This piece of a drill press vise bolts to the table with M10 bolts, must shift 45 mm front to back past them, and closes the clamping loop: 4.5 kN between a right-hand Tr14 x 3 screw and a steel jaw plate. With x from its operator's end and z from the table, the screw's axis is at z = 35; the plate (76 x 19 x 4 mm, top at z = 45) grips at x = 130 and has two M4 screws 40 mm apart at z = 35.5; the sliding jaw rests at z = 25 on a 76 mm width, with a tongue 25.8 mm wide down to z = 14.85, and under that a hold-down plate 46 mm wide and 4.8 mm thick with 5 mm screw heads, which runs from x = 30 to 130 and must stop at x = 30. A 13 mm drill passes between the jaws; chips and cutting fluid are usual, the shop taps V threads only, and 20,000 are needed a year.

One piece has to hold a thread, two slides and a fixed jaw in line, so it is sand cast in grey iron EN-GJL-200, painted, and then milled on its running faces.

- **Window:** 26 mm wide, which gives the tongue 0.2 mm of play and lets the drill through.
- **Ways:** 26 mm wide at z = 25. Their machined undersides at z = 15 leave the hold-down plate 0.15 mm.
- **Hollow underside:** it clears the plate and its screw heads, and its end wall at x = 30 is the stop.
- **Boss:** about five turns of thread, screw cut because no tap fits. Its root sees 4,500 x 11 / 1,610 = 31 MPa.
- **Fixed jaw:** 12 mm thick at the top, with a rib behind that makes it 14.5 mm at the root.
- **Slots:** four, 62 x 12.5 mm, for 52 mm of shift. They lie in the flanges outside the bed, where washers have room.

The part in FreeCAD (millimetres):

```python
"""Base."""

import FreeCAD as App
import Part
from FreeCAD import Vector
from math import degrees, radians, tan

JAW_W, JAW_TOP = 76, 45
LEDGE_Z = 43  # cast shoulders behind the machined jaw tops
JOINT_X = 130  # where the closed jaws meet
OPENING = 76
AXIS_Z = 35  # height of the lead screw
STOCK = 2  # machining stock on the castings
DRAFT, JAW_DRAFT = 3, 1.5
EDGE_R, CORNER_R, STEP_R, ROOT_R = 1, 1.5, 2, 3  # edges and roots of the castings
BASE_L, BASE_W, BASE_R, FLANGE_T = 151, 136, 4, 10
BED_W, BED_Z = 78, 24
WAY_X0, WAY_X1, WAY_Z = 30, 123, 25
SLOT_L, SLOT_W, SLOT_PITCH, SLOT_ROWS = 62, 12.5, 74, 108  # for M10 table bolts
BOSS_L, BOSS_W, BOSS_TOP, BOSS_DRAFT = 20, 24, 45, 5
RELIEF_L, RELIEF_W, RELIEF_FLARE, RELIEF_R = 17, 35, 8, 5.5  # the window flares out beside the boss, where the cutter runs out
GAP_W = 26
GAP_X1, GAP_R = 133, 6  # far end of the window
FIXED_X1, RIB_X1, RIB_W = 146, 148, 63
RECESS_X1, RECESS_W, RECESS_Z, RECESS_R = 142, 64, 18, 5  # hollow underside
RUNNER_X0, RUNNER_X1, RUNNER_W, RUNNER_Z = 35, 130, 46, 15  # the keeper's track
PLATE_T, PLATE_H = 4, 19
PLATE_Z = JAW_TOP - PLATE_H / 2
PLATE_HOLES = 40
PLATE_SCREW = 4
SEAT_X = JOINT_X + PLATE_T
JAW_X = JOINT_X - PLATE_T
PAD_L = 23
TONGUE_Z = RUNNER_Z - 0.15  # gives the keeper its play
SOCKET_DEPTH = 16.5
KEEPER_L = 24
KEEPER_X = -8
RECESS_X0 = JAW_X + KEEPER_X - KEEPER_L / 2 - OPENING  # the keeper stops against this wall
PITCH = 3
THREAD_ANGLE = 30
NUT_BORE, NUT_D, NUT_SINK, SINK_ANGLE = 11, 14.5, 15, 118  # screw cut in the iron, as no trapezoidal tap is stocked
ROOT_W = 1.06  # floor of both grooves, for 0.2 of backlash
SCREW_L = 142.5
RUN_OUT = 21.5
SCREW_X = JAW_X - PAD_L + SOCKET_DEPTH - SCREW_L
TURNED = 40
NUT_FRAME = App.Placement(
    Vector(0, 0, AXIS_Z), App.Rotation(Vector(0, 1, 0), Vector(0, 0, 1), Vector(1, 0, 0))
)
NUT_START = (SCREW_X + RUN_OUT + PITCH / 2 - PITCH * TURNED / 360) % PITCH - 2 * PITCH  # in mesh with the screw
NUT_TURNS = BOSS_L // PITCH + 4


def lean(height, angle=DRAFT):
    return height * tan(radians(angle))


def nearest_edge(shape, x, y, z):
    point = Vector(x, y, z)
    return min(shape.Edges, key=lambda e: e.CenterOfMass.distanceToPoint(point))


def thread_groove(floor_d, mouth_d, start, turns):
    """The turns of a trapezoidal groove about Z, which begins on +X at z = start."""
    mouth_w = ROOT_W + lean(abs(mouth_d - floor_d), THREAD_ANGLE / 2)
    corners = [(floor_d, -ROOT_W), (mouth_d, -mouth_w), (mouth_d, mouth_w), (floor_d, ROOT_W)]
    points = [Vector(d / 2, 0, w / 2) for d, w in corners]
    section = Part.makePolygon(points + points[:1])
    helix = Part.Wire(Part.makeLongHelix(PITCH, PITCH * turns, floor_d / 2, 0))
    groove = helix.makePipeShell([section], True, True)
    if groove.Volume < 0:
        groove.reverse()
    return groove.translated(Vector(0, 0, start))


def drafted(centres, radius, z, height, angle=0):
    """A drafted block from height z up, with its corners rounded about the centres, anticlockwise."""
    up = Vector(0, 0, 1)
    rise = Vector(0, 0, height)
    top_radius = radius - lean(height, angle)
    points = [Vector(x, y, z) for x, y in centres]
    ends = points[1:] + points[:1]
    normals = [(b - a).normalize().cross(up) for a, b in zip(points, ends)]

    faces, floor, roof = [], [], []
    for a, b, n, n_next in zip(points, ends, normals, normals[1:] + normals[:1]):
        a0, b0 = a + n * radius, b + n * radius
        a1, b1 = a + n * top_radius + rise, b + n * top_radius + rise
        turn = degrees(n.getAngle(n_next))
        faces.append(Part.Face(Part.makePolygon([a0, b0, b1, a1, a0])))
        faces.append(Part.LineSegment(b0, b1).toShape().revolve(b, up, turn))
        floor += [Part.LineSegment(a0, b0).toShape(), Part.Vertex(b0).revolve(b, up, turn)]
        roof += [Part.LineSegment(a1, b1).toShape(), Part.Vertex(b1).revolve(b, up, turn)]
    faces += [Part.Face(Part.Wire(floor)), Part.Face(Part.Wire(roof))]
    return Part.Solid(Part.Shell(faces))


def rounded_rect(z, x0, x1, width, radius, height, angle=0):
    """A block on a rounded rectangle at height z, from x0 to x1."""
    xa, xb, y = x0 + radius, x1 - radius, width / 2 - radius
    return drafted([(xa, -y), (xb, -y), (xb, y), (xa, y)], radius, z, height, angle)


def frustum(x, z, length, width, top_length, top_width, height):
    """A sharp-edged frustum centred on x, from height z up."""
    block = Part.makeWedge(
        -length / 2, 0, -width / 2, -top_width / 2, -top_length / 2,
        length / 2, height, width / 2, top_width / 2, top_length / 2,
    )
    block.Placement = App.Placement(Vector(x, 0, z), App.Rotation(Vector(1, 0, 0), 90))
    return block


def stepped_bar(width, z0, z1, top_w, z2, angle, length):
    """A drafted ridge on a flat bar along X, with rounded roots and corners."""
    foot_w = top_w + 2 * lean(z2 - z1, angle)
    right = [(width / 2, z0), (width / 2, z1), (foot_w / 2, z1), (top_w / 2, z2)]
    left = [(-y, z) for y, z in reversed(right)]
    points = [Vector(-STOCK, y, z) for y, z in right + left]
    bar = Part.Face(Part.makePolygon(points + points[:1])).extrude(Vector(length, 0, 0))
    middle = length / 2 - STOCK
    roots = [nearest_edge(bar, middle, y, z1) for y in (-foot_w / 2, foot_w / 2)]
    bar = bar.makeFillet(ROOT_R, roots)
    corners = [nearest_edge(bar, middle, y, z2) for y in (-top_w / 2, top_w / 2)]
    return bar.makeFillet(CORNER_R, corners)


def make_recess():
    # The cored hollow under the bed, with the runners standing in it
    x0 = RECESS_X0 - lean(TONGUE_Z + STOCK)
    runners = rounded_rect(
        RUNNER_Z - STOCK, RUNNER_X0, RUNNER_X1, RUNNER_W, ROOT_R, RECESS_Z - RUNNER_Z + STOCK, -DRAFT
    )
    recess = rounded_rect(-STOCK, x0, RECESS_X1, RECESS_W, RECESS_R, RECESS_Z + STOCK, DRAFT)
    top_edge = nearest_edge(recess, (x0 + RECESS_X1) / 2, -RECESS_W / 2, RECESS_Z)
    recess = recess.makeFillet(ROOT_R, [top_edge])  # runs on all round
    recess = recess.cut(runners)
    runner_rim = nearest_edge(recess, (RUNNER_X0 + RUNNER_X1) / 2, -RUNNER_W / 2, RECESS_Z)
    return recess.makeFillet(STEP_R, [runner_rim])  # runs on round the runners


def on_slot_rim(edge):
    c = edge.CenterOfMass
    return (
        abs(c.z - FLANGE_T) < 0.01
        and abs(c.x - BASE_L / 2) < (SLOT_PITCH + SLOT_L) / 2 + 1
        and abs(abs(c.y) - SLOT_ROWS / 2) < SLOT_W / 2 + 1
    )


def make_base_casting():
    # flanges and bed
    casting = stepped_bar(BASE_W + 2 * STOCK, -STOCK, FLANGE_T, BED_W, BED_Z, DRAFT, BASE_L + 2 * STOCK)
    # screw boss
    boss = stepped_bar(
        BED_W / 2, BED_Z - ROOT_R, BED_Z, BOSS_W, BOSS_TOP, BOSS_DRAFT, STOCK + BOSS_L + ROOT_R
    )
    # drafted outline
    outline = rounded_rect(
        -STOCK,
        -lean(STOCK),
        BASE_L + lean(STOCK),
        BASE_W + 2 * lean(STOCK),
        BASE_R,
        JAW_TOP + 2 * STOCK,
        DRAFT,
    )
    casting = casting.fuse(boss).removeSplitter().common(outline).removeSplitter()
    flange_edge = nearest_edge(casting, BASE_L / 2, -BASE_W / 2, FLANGE_T)
    casting = casting.makeFillet(EDGE_R, [flange_edge])  # runs on along the flanges and both ends

    reach = (SLOT_L - SLOT_W) / 2
    for x in (BASE_L / 2 - SLOT_PITCH / 2, BASE_L / 2 + SLOT_PITCH / 2):
        for y in (-SLOT_ROWS / 2, SLOT_ROWS / 2):
            slot = drafted(
                [(x - reach, y), (x + reach, y)],
                SLOT_W / 2 - lean(STOCK),
                -STOCK,
                FLANGE_T + STOCK,
                -DRAFT,
            )
            casting = casting.cut(slot)
    casting = casting.makeFillet(EDGE_R, [e for e in casting.Edges if on_slot_rim(e)])

    # ways, flush with the bed's sides and ramped at both ends
    foot = BED_Z - CORNER_R
    top = WAY_Z + STOCK
    ways = frustum(
        (WAY_X0 + WAY_X1) / 2,
        foot,
        WAY_X1 - WAY_X0 - 2 * (foot - WAY_Z),
        BED_W - 2 * lean(foot - BED_Z),
        WAY_X1 - WAY_X0 - 2 * (top - WAY_Z),
        BED_W - 2 * lean(top - BED_Z),
        top - foot,
    )

    flare = lean(JAW_TOP - foot, JAW_DRAFT)
    # fixed jaw
    jaw = rounded_rect(
        foot,
        SEAT_X - STOCK - flare,
        FIXED_X1 + flare,
        JAW_W + 2 * flare,
        CORNER_R,
        JAW_TOP + STOCK - foot,
        JAW_DRAFT,
    )
    # ramp at its root
    ramp_l, ramp_w = 2 * (STOCK + ROOT_R), JAW_W - 2 * CORNER_R
    ramp = frustum(SEAT_X, BED_Z, ramp_l, ramp_w, ramp_l - 2 * ROOT_R, ramp_w - 2 * ROOT_R, ROOT_R)
    # rib behind it
    rib = rounded_rect(
        foot, SEAT_X, RIB_X1 + flare, RIB_W + 2 * flare, CORNER_R, LEDGE_Z - foot, JAW_DRAFT
    )

    relief_x1 = BOSS_L + RELIEF_L
    # centres of the rounded corners
    inset = lean(RELIEF_R, 45 / 2)
    side_x = relief_x1 - RELIEF_FLARE - inset
    side_y = RELIEF_W / 2 - RELIEF_R
    end_x = relief_x1 - RELIEF_R
    end_y = RELIEF_W / 2 - RELIEF_FLARE - inset
    relief = drafted(
        [
            (BOSS_L + RELIEF_R, -side_y),
            (side_x, -side_y),
            (end_x, -end_y),
            (end_x, end_y),
            (side_x, side_y),
            (BOSS_L + RELIEF_R, side_y),
        ],
        RELIEF_R - lean(BED_Z + STOCK),
        -STOCK,
        BOSS_TOP + 2 * STOCK,
        -DRAFT,
    )
    window = rounded_rect(
        RUNNER_Z - STOCK,
        BOSS_L + ROOT_R,
        GAP_X1 - STOCK,
        GAP_W - 2 * STOCK,
        GAP_R - STOCK,
        WAY_Z - RUNNER_Z + 2 * STOCK,
        -JAW_DRAFT,
    )

    casting = casting.fuse(ways).fuse(jaw).fuse(ramp).fuse(rib).removeSplitter()
    return casting.cut(relief).cut(window).cut(make_recess())


casting = make_base_casting()
groove = thread_groove(NUT_D, NUT_BORE - 0.4, NUT_START, NUT_TURNS)
groove.Placement = NUT_FRAME.multiply(groove.Placement)

# underside and jaw top
machined = Part.makeBox(2 * BASE_L, 2 * BASE_W, JAW_TOP, Vector(-BASE_L / 2, -BASE_W, 0))
# ways and the plate's seat
seat = Part.makeBox(
    SEAT_X - WAY_X0 + STOCK, BASE_W, JAW_TOP, Vector(WAY_X0 - STOCK, -BASE_W / 2, WAY_Z)
)
# runners
runners = Part.makeBox(
    RUNNER_X1 - RUNNER_X0 + 2 * STOCK,
    RUNNER_W + 2 * STOCK,
    RUNNER_Z,
    Vector(RUNNER_X0 - STOCK, -RUNNER_W / 2 - STOCK, 0),
)
# guiding edges of the window
window = rounded_rect(RUNNER_Z, BOSS_L + STOCK, GAP_X1, GAP_W, GAP_R, WAY_Z - RUNNER_Z)
plate_holes = [
    Part.makeCylinder(  # tapped through
        PLATE_SCREW / 2, BASE_L - SEAT_X, Vector(SEAT_X, y, PLATE_Z), Vector(1, 0, 0)
    )
    for y in (-PLATE_HOLES / 2, PLATE_HOLES / 2)
]
sink_depth = (NUT_SINK - NUT_BORE) / 2 / tan(radians(SINK_ANGLE / 2))
nut_origin = Vector(lean(AXIS_Z), 0, AXIS_Z)
nut_profile = [
    nut_origin + Vector(x, 0, r)
    for x, r in [
        (-BOSS_L, 0),
        (-BOSS_L, NUT_SINK / 2),
        (0, NUT_SINK / 2),
        (sink_depth, NUT_BORE / 2),
        (BOSS_L + STOCK, NUT_BORE / 2),
        (BOSS_L + STOCK, 0),
    ]
]
nut_bore = Part.Face(Part.makePolygon(nut_profile + nut_profile[:1])).revolve(
    nut_origin, Vector(1, 0, 0), 360
)

base = casting.common(machined).cut(seat).cut(runners).cut(window)
for hole in plate_holes:
    base = base.cut(hole)
base = base.cut(nut_bore).cut(groove)

result = base
Part.show(result)
```
